Weld spatter must stay out of a greased ball seat in a robot's torch holder. Design the cover for the gap on top.

Heights are from the top of the seat's round boss.

- The boss is 22 mm across and 3 mm high, with an 18.5 mm opening. It stands on the seat's flat top, which is 44 mm across.
- A fixed 14 mm steel neck rises through the middle of the opening. Its upper end steps down to 12 mm at 15 mm height, where the arm's clamp begins.
- In a knock the seat tips up to 8° in any direction, and one side of the boss rises by about 4 mm. The cover mustn't hinder that, nor keep the seat from settling back.
- It's slipped on from above before the neck is clamped, and should come off by hand.

Hot droplets land on it all day. 1,000 a year.

Silicone stands hot droplets better than ordinary rubbers and stays soft, so the cover is a small silicone bell, compression moulded in one piece.

Its collar is 13.6 mm inside, stretched 3% over the 14 mm neck. That grip is its only fastening, and it pulls off by hand. The collar ends 9 mm up, well below the clamp.

From there a cone widens to a skirt 26 mm inside, 2 mm beyond the boss all round, so falling spatter is thrown outside the opening. The skirt's edge hangs 0.2 mm above the boss's top. At rest nothing touches the seat, so the boot can't disturb how it settles.

When the seat tips, the boss stays just clear of the cone, but the flat top round it lifts the skirt's edge by about 1 mm, and the cone simply folds. Its wall is 1.4 mm measured level, which on this slope is only 0.8 mm through. The shape opens steadily downward, so it draws off its core.

The model, in FreeCAD:

```python
"""Holder boot. The top of the seat's boss lies at z = -10."""

import FreeCAD as App
import Part
from FreeCAD import Vector

STEM_NECK = 14
BOOT_SEAT = 22

BOOT_Z, BOOT_WALL = (-9.8, -8.5, -4, -1), 1.4


def boot_skin(wall=0):
    """Stretched over the stem's neck; its skirt stands just clear above the seat's boss."""
    wide, narrow = BOOT_SEAT + 4 + 2 * wall, STEM_NECK - 0.4 + 2 * wall
    diameters = (wide + 0.1, wide - 0.1, narrow + 0.1, narrow)
    return [Vector(d / 2, 0, z) for d, z in zip(diameters, BOOT_Z)]


outer = boot_skin(BOOT_WALL)
inner = boot_skin()
profile = Part.Face(Part.makePolygon(inner + outer[::-1] + inner[:1]))
boot = profile.revolve(Vector(0, 0, 0), Vector(0, 0, 1), 360)

result = boot
Part.show(result)
```
